Four of these per truck, 800 a year: each pair takes a push rod's force and turns a rocker hub inside a fork.

Take the hub's axis as zero, y toward the fork's tip, z up. The hub is a steel tube 38 mm in diameter. The rod's 20 mm pin sits at y = -25, z = 26 with the fork lowered, and swings 58 degrees over the top toward the tip. The underside of the fork's top is at z = 51 throughout.

The rod's eye is 40 mm wide and runs between the two lugs. Outside them, the rocker's arms begin 46 mm from the middle, and the pin's rings and ends need room there too. The rod pushes toward the tip with 34 kN, shared by the pair.

Seventeen kilonewtons on a short arm call for a plain thick plate: 12 mm S355, laser cut and welded to the hub. The pin then bears 17,000/(12 x 20) = 71 MPa. Each pair stands 42 mm apart, and its holes are reamed in line after welding, because the weld would pull them out of true.

The pin's circle has a radius of 36 mm and passes right under the fork's top. A head of R14 just clears it, by 0.9 mm, but leaves only 4 mm of metal outside the hole. So the head is widened sideways along the same circle, by 20 degrees toward the tip. That puts about 16 mm of metal on the side the pin presses, at no cost in height.

At the foot, the plate is cut to half a ring, a saddle that sits on the 38 mm hub. It can be put on from the side and gives a long curved weld. That weld goes on the outer faces only: the rod's eye is 28 mm high and ends its swing less than 2 mm above the hub, with 1 mm beside each lug, so a bead between them would jam it. Nor may it stand proud there: the pin's 28 mm ring lies on that face and comes within 36 - 14 - 19 = 3 mm of the hub, so a 6 mm fillet would foul it. The saddle is drawn with a square edge; its outer edge must be bevelled before welding, 5 mm deep at 45 degrees, and the weld ground flush under the ring. Along the saddle's 60 mm this weld sees at most 17,000 x (1 + 26/19)/(60 x 5) = 134 MPa, against a static limit of about 240 for S355.

The model, in build123d:

```python
"""Rocker lug. The fork's top limits its reach, so its head is widened on the side that the pin presses.
It is drawn where it sits in the truck: the hub's axis lies at y = 625, z = 28."""

import math
from build123d import *

ROD_PIN = (600, 54)
ROCKER_PIVOT = (625, 28)
LINK_T = 12
EYE_R = 14
PIN_D = 20
ROCKER_HUB_D = 38


def polar(r, angle):
    return r * math.cos(math.radians(angle)), r * math.sin(math.radians(angle))


def outline(*corners, mode=Mode.ADD):
    """A polygon in the open sketch; a corner's third number is its radius."""
    area = sum(a[0] * b[1] - b[0] * a[1] for a, b in zip(corners, corners[1:] + corners[:1]))
    with BuildSketch() as flat:
        Polygon(*[c[:2] for c in corners[:: 1 if area > 0 else -1]], align=None)
        for c in corners:
            if len(c) > 2 and c[2]:
                fillet(flat.vertices().sort_by_distance((*c[:2], 0))[0], c[2])
    add(flat.sketch, mode=mode)


def holes(d, *spots):
    with Locations(*spots):
        Circle(d / 2, mode=Mode.SUBTRACT)


def link(*bosses):
    """A belt-shaped outline round the bosses (x, y, r), given anticlockwise."""
    corners = []
    for (x0, y0, r0), (x1, y1, r1) in zip(bosses, bosses[1:] + bosses[:1]):
        way = math.degrees(math.atan2(y1 - y0, x1 - x0) - math.acos((r0 - r1) / math.hypot(x1 - x0, y1 - y0)))
        corners += [tuple(Vector(x, y) + Vector(polar(r, way)))[:2] for x, y, r in ((x0, y0, r0), (x1, y1, r1))]
    outline(*corners)
    for x, y, r in bosses:
        with Locations((x, y)):
            Circle(r)


reach, angle = math.dist(ROD_PIN, ROCKER_PIVOT), math.degrees(math.atan2(ROD_PIN[1] - ROCKER_PIVOT[1], ROD_PIN[0] - ROCKER_PIVOT[0]))
brow = Vector(ROCKER_PIVOT) + Vector(polar(reach, angle - 20))
with BuildPart() as lug:
    with BuildSketch(Plane.YZ):
        link((*ROD_PIN, EYE_R), (*ROCKER_PIVOT, ROCKER_HUB_D / 2 + 6), (brow.X, brow.Y, EYE_R))
        with Locations(Pos(*ROCKER_PIVOT) * Rot(0, 0, angle)):
            Rectangle(60, 60, align=(Align.MAX, Align.CENTER), mode=Mode.SUBTRACT)  # a saddle on the hub
        holes(ROCKER_HUB_D, ROCKER_PIVOT)
        holes(PIN_D, ROD_PIN)
    extrude(amount=LINK_T / 2, both=True)

result = lug.part
```
